To quiet a video lead, a split ferrite core has to be fixed round its 5.8 mm jacket after both ends of the cable are finished. This part is half of the holder, used twice, so 20,000 a year. Each core half is 28.5 mm long, with a 14.2 mm outside diameter, a 6.35 mm bore and 0.8 mm bevels along the outer edges of its split face. The holder must press the two split faces together, keep a core half from falling out while still open, stay put on the jacket, close by hand, and open again with a fingernail. Only 86 mm of cable is free, indoors at 0 to 40 °C.

Latches and springs moulded in one piece need a tough, elastic plastic, so the half is injection-moulded in PA6, with walls of about 1.6 mm. It is 53.5 mm long and 19 mm in diameter.

Three tabs stand on one edge and three barbs on the other, so two like halves latch along both sides. The barbs reach 0.5 mm into the tabs' eyes, and keys behind the opposite wall keep them there. A notch by each tab admits a fingernail. Closing force and latch life are to be tested.

Two bowed straps, 0.6 mm thick, sit 0.25 mm inside the core's outline, so they press the split faces together. Small nibs catch the bevels by 0.2 mm a side and hold the core in an open half. Stops leave it 0.4 mm at each end.

The end bores are 5.4 mm, which squeezes the jacket by 0.2 mm a side, and a claw under a sprung tongue adds grip at each end.

The part in CadQuery (millimetres):

```python
"""Ferrite case. Tabs on one edge and barbs on the other, so that two like halves close round the cable."""

import math

import cadquery as cq

DRAFT = 1
PLAY = 0.1
FIT = 0.2
SQUEEZE = 0.2
RIB = 1
VGA_CABLE = 5.8
CLIP_D, CLIP_L, DOME_R = 19, 53.5, 10
TABS, TAB_PITCH, TAB_W, TAB_H, TAB_R, TAB_Y = 3, 14.5, 8.5, 3.5, 1.2, 8.2
EYE_W, EYE_Z, NAIL_Z = 3.5, (-2.6, 0.8), 2.9
STRAP_X, STRAP_L, STRAP_W, STRAP_TOP, SLIT = 9, 13.5, 4.5, 8.8, 0.7
TONGUE_X, TONGUE_W, WINDOW, WINDOW_Y = (19, 24), 5.5, 1.7, 4.2
CLIP_WALL, STRAP_T, PRELOAD, BARB, BARB_LAND = 1.6, 0.6, 0.25, 0.7, 0.8
KEY_X, KEY_L, KEY_T, KEY_H, KEY_LEAD = 20, 2, 1.5, 1.5, 15
STOP_L, STOP_Y, STOP_Z = 2.5, 4.5, 3.5
TAB_BEVEL, CLAW_W, NIB, NIB_L = (0.3, 0.6), 4, 0.25, 2
CORE_D = 14.2
CORE_L = 28.5


def capsule(inset=0):
    """The ferrite case's outside, or a body that lies so far inside it."""
    centre = CLIP_L / 2 - (DOME_R**2 - VGA_CABLE**2 / 4) ** 0.5
    r, dome = CLIP_D / 2 - inset, DOME_R - inset
    shoulder = centre + (dome**2 - r**2) ** 0.5
    turn = math.atan2(r, shoulder - centre) / 2
    x, y = centre + dome * math.cos(turn), dome * math.sin(turn)
    return (
        cq.Workplane("XY")
        .moveTo(-centre - dome, 0)
        .threePointArc((-x, y), (-shoulder, r))
        .lineTo(shoulder, r)
        .threePointArc((x, y), (centre + dome, 0))
        .close()
        .revolve(360, (0, 0, 0), (1, 0, 0))
    )


def bow(x, lift=0):
    """Three points of a strap's underside, which is drawn into the core that it presses."""
    end, middle = STRAP_TOP - STRAP_T + lift, CORE_D / 2 - PRELOAD + lift
    return (x - STRAP_L / 2, end), (x, middle), (x + STRAP_L / 2, end)


def tab(grow=0):
    """A tab's outline, with round corners and roots, on a strip behind the seam."""
    half, high, foot = TAB_W / 2 + grow, TAB_H + grow, TAB_W / 2 + 2 * TAB_R
    right = [(foot, -TAB_R), (foot, 0), (half, 0), (half, high)]
    left = [(-x, y) for x, y in reversed(right)]
    corners = cq.selectors.BoxSelector((-half - PLAY, -PLAY, -1), (half + PLAY, high + PLAY, 1))
    return cq.Sketch().polygon(right + left + right[:1]).vertices(corners).fillet(TAB_R)


def latch_eyes(reach):
    return (
        cq.Workplane("XZ", origin=(0, -TAB_Y, sum(EYE_Z) / 2))
        .rarray(TAB_PITCH, 1, TABS, 1)
        .rect(EYE_W, EYE_Z[1] - EYE_Z[0])
        .extrude(reach)
    )


def latch_seats(reach):
    """Where the other half's tabs lie, each with a notch that leads a fingernail under the tab's tip."""
    seats = (
        cq.Workplane("XZ", origin=(0, TAB_Y - FIT, 0))
        .rarray(TAB_PITCH, 1, TABS, 1)
        .placeSketch(tab(FIT))
        .extrude(-reach)
    )
    notches = (
        cq.Workplane("XZ", origin=(0, TAB_Y - FIT - PLAY, NAIL_Z + TAB_H / 2))
        .rarray(TAB_PITCH, 1, TABS, 1)
        .rect(EYE_W, TAB_H)
        .extrude(-reach - PLAY)
    )
    return seats.union(notches)


def block(length, width, height, taper):
    """A block on a foot of length by width, whose sides lean in by the taper."""
    lean = 2 * abs(height) * math.tan(math.radians(taper))
    return (
        cq.Workplane("XY")
        .rect(length, width)
        .workplane(offset=height)
        .rect(length - lean, width - lean)
        .loft(ruled=True)
        .val()
    )


floor, catch, flank, room = TAB_Y - FIT, -EYE_Z[0] - PLAY, CORE_D / 2, CORE_D / 2 + FIT

cavity = capsule(CLIP_WALL).intersect(
    cq.Workplane("XY").rect(CLIP_L, 2 * room).extrude(CLIP_D / 2, taper=DRAFT / 2)
)
half = (
    capsule()
    .intersect(cq.Workplane("XY").box(2 * CLIP_L, 2 * CLIP_D, CLIP_D, centered=(True, True, False)))
    .cut(cavity)
)

tabs = (
    cq.Workplane("XZ", origin=(0, -TAB_Y, 0))
    .rarray(TAB_PITCH, 1, TABS, 1)
    .placeSketch(tab())
    .extrude(CLIP_WALL)
    .rotate((0, 0, 0), (0, 1, 0), 180)
)
half = half.union(capsule().intersect(tabs))

# a bevel under the tabs' tips, for the barbs and the nail
bevel = (
    cq.Workplane("YZ")
    .polyline([(-TAB_Y, TAB_BEVEL[1] - TAB_H), (-TAB_Y - TAB_BEVEL[0], -TAB_H), (-TAB_Y, -TAB_H)])
    .close()
    .extrude(KEY_X, both=True)
)
cable = cq.Workplane("YZ").circle(VGA_CABLE / 2 - SQUEEZE).extrude(CLIP_L, both=True)
half = half.cut(bevel).cut(latch_eyes(CLIP_WALL)).cut(latch_seats(CLIP_WALL)).cut(cable)

# barbs
for k in range(TABS):
    half = half.union(
        cq.Workplane("YZ", origin=((k - TABS // 2) * TAB_PITCH, 0, 0))
        .polyline([(floor, 0), (floor + BARB, catch - BARB_LAND), (floor + BARB, catch), (floor, catch)])
        .close()
        .extrude(EYE_W / 2 - FIT - PLAY, both=True)
    )

# windows for the straps, and a slit round the tongue at each end
half = (
    half.cut(
        cq.Workplane("XY")
        .rarray(2 * STRAP_X, 1, 2, 1)
        .rect(STRAP_L, STRAP_W + 2 * SLIT)
        .extrude(CLIP_D)
    )
    .cut(
        cq.Workplane("XY")
        .rarray(2 * TONGUE_X[0] + WINDOW, 2 * WINDOW_Y, 2, 2)
        .rect(WINDOW, WINDOW)
        .extrude(CLIP_D)
    )
    .cut(
        cq.Workplane("XY")
        .rarray(sum(TONGUE_X), TONGUE_W + SLIT, 2, 2)
        .rect(TONGUE_X[1] - TONGUE_X[0], SLIT)
        .extrude(CLIP_D)
    )
    .cut(
        cq.Workplane("XY")
        .rarray(2 * TONGUE_X[1] - SLIT, 1, 2, 1)
        .rect(SLIT, TONGUE_W)
        .extrude(CLIP_D)
    )
)

# straps
for x in (-STRAP_X, STRAP_X):
    under, over = bow(x), bow(x, STRAP_T)
    half = half.union(
        cq.Workplane("XZ")
        .moveTo(*under[0])
        .threePointArc(under[1], under[2])
        .lineTo(*over[2])
        .threePointArc(over[1], over[0])
        .close()
        .extrude(STRAP_W / 2, both=True)
    )

# end stops for the core
stop = block(STOP_L, RIB, room, -DRAFT / 2)
stops = (
    cq.Workplane("XY", origin=(0, 0, STOP_Z))
    .rarray(CORE_L + STOP_L + 4 * FIT, 2 * STOP_Y, 2, 2)
    .eachpoint(lambda loc: stop.moved(loc), True)
)
# a claw under each tongue grips the jacket
claw = block(RIB, CLAW_W, room, -DRAFT / 2)
claws = (
    cq.Workplane("XY", origin=(0, 0, VGA_CABLE / 2 - SQUEEZE))
    .rarray(2 * (TONGUE_X[1] - SLIT) - RIB, 1, 2, 1)
    .eachpoint(lambda loc: claw.moved(loc), True)
)
# ribs that carry the keys
carrier = block(KEY_L, room, room, -DRAFT / 2)
carriers = (
    cq.Workplane("XY", origin=(0, PLAY + KEY_T - room - room / 2, 0))
    .rarray(2 * KEY_X, 1, 2, 1)
    .eachpoint(lambda loc: carrier.moved(loc), True)
)
for ribs in (stops, claws, carriers):
    half = half.union(capsule(CLIP_WALL / 2).intersect(ribs))

# keys behind the other half's wall keep the barbs in their eyes
key = block(KEY_L, KEY_T, -KEY_H, KEY_LEAD)
keys = (
    cq.Workplane("XY", origin=(0, PLAY - room + KEY_T / 2, 0))
    .rarray(2 * KEY_X, 1, 2, 1)
    .eachpoint(lambda loc: key.moved(loc), True)
)
half = half.union(keys)

# nibs over the core's bevels keep it in the open half
for x in (-TAB_PITCH / 2, TAB_PITCH / 2):
    nib = (
        cq.Workplane("YZ", origin=(x, 0, 0))
        .polyline([
            (flank - NIB, 0), (flank - NIB, NIB), (flank, 2 * NIB),
            (flank, STOP_Z), (floor, STOP_Z), (floor, 0),
        ])
        .close()
        .extrude(NIB_L / 2, both=True)
    )
    half = half.union(nib).union(nib.mirror("XZ"))

result = half
```
